A solvent bottle cap has a fixed valve body and needs a hand-turned ring to clamp it to a GL 45 bottle (DIN 168, 4 mm pitch). Take the body's underside, which lands on the glass rim, as datum. The body has a flange 42 mm across whose top is at +4 mm, and above that it is 35 mm across. Fittings hang down to −13.5 mm and should be hidden in use, then bared by sliding the ring up 10 mm until it meets valve heads whose lower sides are at +16.5 mm. Valve levers 23.7 mm from the axis must strike the ring's top at +6.5 mm if pushed too far. A gloved hand applies up to 2 N m, the bottle's gas lifts the body with 86 N, and solvent may splash. A 1 mm seal wire must attach. Room is 70 mm across; 3,000 are made a year.

Levers above and fittings below fix the height at 20 mm. PP resists the splashes and is moulded on an unscrewing core that forms the GL 45 thread. The thread runs on to the shoulder's underside, 17.5 mm above the foot. If it stopped level with the glass rim, at 13.5 mm, the core could not come out: its plain end above the thread, 45.3 mm across, would have to pass thread crests of 42.6 mm, 1.35 mm too tight a side. The 42 mm flange clears the crests by 0.3 mm a side.

The shoulder is 2.5 mm thick, from the flange's top to the lever stop. Its 35.4 mm opening turns and slides on the 35 mm body but cannot pass the flange. A small chamfer under the opening clears the flange's root.

The skirt's wall runs from 4.1 mm at the foot to about 3.4 mm at the shoulder, with 2.5° of draft outside. Six ribs, 2 mm wide at the foot and thinning upward, reach a 30 mm radius, where 2 N m takes about 67 N from the hand. Thin ribs limit sink marks.

The foot widens to 61 mm to make room for four 1.5 mm seal-wire holes outside the skirt.

The part in CadQuery (millimetres):

```python
"""Collar. Z runs up from its foot; the brief's datum, the valve body's underside, is at z = 13.5 with the ring clamped."""

import cadquery as cq
from math import radians, tan

COLLAR_H = 20
SKIRT_D, SKIRT_DRAFT, SKIRT_ROUND = 53.5, 2.5, 2
FOOT_D, FOOT_H, FOOT_ROUND = 61, 1.8, 0.6
GL45_D = 45.3
GL45_LEAD_IN = 0.6
CEILING_Z = 17.5
GL45_LENGTH = CEILING_Z  # the thread, drawn plain at its roots, runs on to the shoulder, so that its core unscrews
OPENING_D, OPENING_EDGE = 35.4, 0.3  # turns and slides on the valve body, captive between its flange and the valve heads
RIBS, RIB_W, RIB_R, RIB_H = 6, 2, 30, 19.3
RIB_ROUND, RIB_ROOT, RIB_LEAN, RIB_THINNING = 4, 0.4, 0.9, 0.4
WIRE_HOLES, WIRE_HOLE_D, WIRE_HOLE_R, WIRE_HOLE_ANGLE = 4, 1.5, 28.7, 14

skirt_top = SKIRT_D / 2 - (COLLAR_H - FOOT_H) * tan(radians(SKIRT_DRAFT))
bore = GL45_D / 2

rib = (
    cq.Workplane("XY", origin=(bore + 1, 0, FOOT_H / 2))
    .rect(RIB_R - bore - 1, RIB_W, centered=(False, True))
    .workplane(offset=RIB_H - FOOT_H / 2)
    .rect(RIB_R - RIB_LEAN - bore - 1, RIB_W - RIB_THINNING, centered=(False, True))
    .loft(ruled=True)
    .edges(">Z").edges(">X").fillet(RIB_ROUND)
)
rib = (
    rib.edges()
    .filter(lambda e: abs(e.Center().y) > 0.5 and e.Center().z > FOOT_H and e.Center().x > bore + 1.1)
    .fillet(FOOT_ROUND)
)
ribs = cq.Workplane("XY").polarArray(0, 0, 360, RIBS).eachpoint(lambda loc: rib.val().moved(loc))

section = (
    cq.Sketch()
    .polygon([
        (bore + GL45_LEAD_IN, 0), (FOOT_D / 2, 0), (FOOT_D / 2, FOOT_H), (SKIRT_D / 2, FOOT_H),
        (skirt_top, COLLAR_H), (OPENING_D / 2, COLLAR_H), (OPENING_D / 2, CEILING_Z + OPENING_EDGE),
        (OPENING_D / 2 + OPENING_EDGE, CEILING_Z),
        (bore, GL45_LENGTH), (bore, GL45_LEAD_IN), (bore + GL45_LEAD_IN, 0),
    ])
    .vertices(cq.selectors.NearestToPointSelector((skirt_top, COLLAR_H, 0))).fillet(SKIRT_ROUND).reset()
    .vertices(cq.selectors.BoxSelector((0, FOOT_H - 0.1, -1), (FOOT_D, FOOT_H + 0.1, 1))).fillet(FOOT_ROUND).reset()
    .vertices(cq.selectors.NearestToPointSelector((bore, GL45_LENGTH, 0))).fillet(1).reset()
)
body = cq.Workplane("XZ").placeSketch(section).revolve(360, (0, 0, 0), (0, 1, 0))


def at_rib_root(edge):
    """Whether the edge runs where a rib meets the revolved body."""
    middle = cq.Vertex.makeVertex(*edge.positionAt(0.5).toTuple())
    return middle.distance(body.val()) < 1e-3 and any(middle.distance(r) < 1e-3 for r in ribs.vals())


collar = body.union(ribs).edges().filter(at_rib_root).fillet(RIB_ROOT)

wire_holes = (
    cq.Workplane("XY")
    .polarArray(WIRE_HOLE_R, WIRE_HOLE_ANGLE, 360, WIRE_HOLES)
    .circle(WIRE_HOLE_D / 2)
    .extrude(FOOT_H)
)
result = collar.cut(wire_holes)
```
